Inside the driven wheel of an electric field carrier, a standing part must hold the motor's stator and the holding brake on the fixed axle and pass the motor's heat to the turning hub shell; 40 are needed a year. Along the axle from the wheel's middle, it seats on a knurled 22.04 mm diameter against a 30 mm collar face at -36, the brake (72 mm across, three M4 on a 60 mm circle) mounts at -28, the stator (100 mm outside, 15 long, 0.6 mm air gap) starts at -9, and a turning reducer 120 mm across starts at +14. The shell's bore is 128 mm between -30 and +30 and 120.1 mm from there to its end face at -46, the leads leave the axle sideways at -41, and the motor's peak torque is 6.7 N m.

Heat decides the shape. The cup fills the shell to within 0.5 mm: 127 mm across in the wide bore, 119.1 mm in the narrow one, with its back at -45.5. Those cylinders give about 0.03 m2, so with air at 0.028 W/m K every 10 W costs some 6 K. A 2 mm gap would cost four times that.

It is turned from 6061-T6 bar, which conducts well, and anodised black. The 100.05 mm stator seat, with room for adhesive, and the 22 mm axle bore are cut in one chucking, because the air gap is only 0.6 mm. The 0.04 mm press keeps about half its grip at 80 K above room temperature.

An 8 mm floor carries the brake. Behind it, a recess 100 mm across and 9.5 deep takes the leads from the axle to an 8 mm hole. In front, a thin skirt reaches over the reducer with 0.5 mm to spare.

The part in FreeCAD (millimetres):

```python
"""Stator cup."""

import math

import FreeCAD as App
import Part
from FreeCAD import Vector

CLEAR = {3: 3.4, 4: 4.5, 5: 5.5, 6: 6.6, 8: 9, 10: 11}  # clearance holes, ISO 273
RIM_W = 70
HUB_ROOM = 46  # to each cover's inner face
DRUM_BORE = 128
COVER_BORE = 120.1
SPIGOT_L = 5
COLLAR_END = -36
CUP_SEAT_D = 22
HEAT_GAP = 0.5  # the stator's heat crosses this gap from the cup to drum, cover and reducer
CUP_D, CUP_BACK, CUP_RIM, CUP_RECESS_D = DRUM_BORE - 2 * HEAT_GAP, HEAT_GAP - HUB_ROOM, RIM_W / 2 - SPIGOT_L - HEAT_GAP, 100
CUP_FLOOR, CUP_END, CUP_RELIEF_D, CUP_CABLE_R, CUP_CABLE_HOLE = -28, 8, 97, 43, 8
STATOR_D = 100
STACK_AT = -9
BRAKE_PCD = 60
BRAKE_SCREWS = 3
BRAKE_SCREW_TURN = 60
REDUCER_D = 120


def turned(*profile):
    """Half a section for a revolve about z, from (diameter, z) corners."""
    points = [Vector(d / 2, 0, z) for d, z in profile]
    return Part.Face(Part.makePolygon(points + points[:1]))


def cup_profile():
    """The outside from the back, the bore from the mouth, and the recess for the leads."""
    nose, skirt, seat = COVER_BORE - 2 * HEAT_GAP, REDUCER_D + 2 * HEAT_GAP, STATOR_D + 0.05  # the seat has room for the adhesive
    outside = [(nose - 2, CUP_BACK), (nose, CUP_BACK + 1), (nose, -CUP_RIM), (CUP_D - 2, -CUP_RIM), (CUP_D, 1 - CUP_RIM), (CUP_D, CUP_RIM - 0.5), (CUP_D - 1, CUP_RIM)]
    bore = [(skirt + 1, CUP_RIM), (skirt, CUP_RIM - 0.5), (skirt, CUP_END), (seat + 1, CUP_END), (seat, CUP_END - 0.5), (seat, STACK_AT), (CUP_RELIEF_D, STACK_AT), (CUP_RELIEF_D, CUP_FLOOR), (CUP_SEAT_D, CUP_FLOOR)]
    recess = [(CUP_SEAT_D, COLLAR_END + 0.5), (CUP_SEAT_D + 1, COLLAR_END), (CUP_RECESS_D, COLLAR_END), (CUP_RECESS_D, CUP_BACK + 0.5), (CUP_RECESS_D + 1, CUP_BACK)]
    return outside, bore, recess


cup = turned(*sum(cup_profile(), [])).revolve(Vector(0, 0, 0), Vector(0, 0, 1), 360)

holes = []
for i in range(BRAKE_SCREWS):
    angle = math.radians(BRAKE_SCREW_TURN + i * 360 / BRAKE_SCREWS)
    at = Vector(BRAKE_PCD / 2 * math.cos(angle), BRAKE_PCD / 2 * math.sin(angle), COLLAR_END)
    holes.append(Part.makeCylinder(CLEAR[4] / 2, CUP_FLOOR - COLLAR_END, at))
holes.append(Part.makeCylinder(CUP_CABLE_HOLE / 2, CUP_FLOOR - COLLAR_END, Vector(CUP_CABLE_R, 0, COLLAR_END)))

result = cup.cut(holes)
Part.show(result)
```
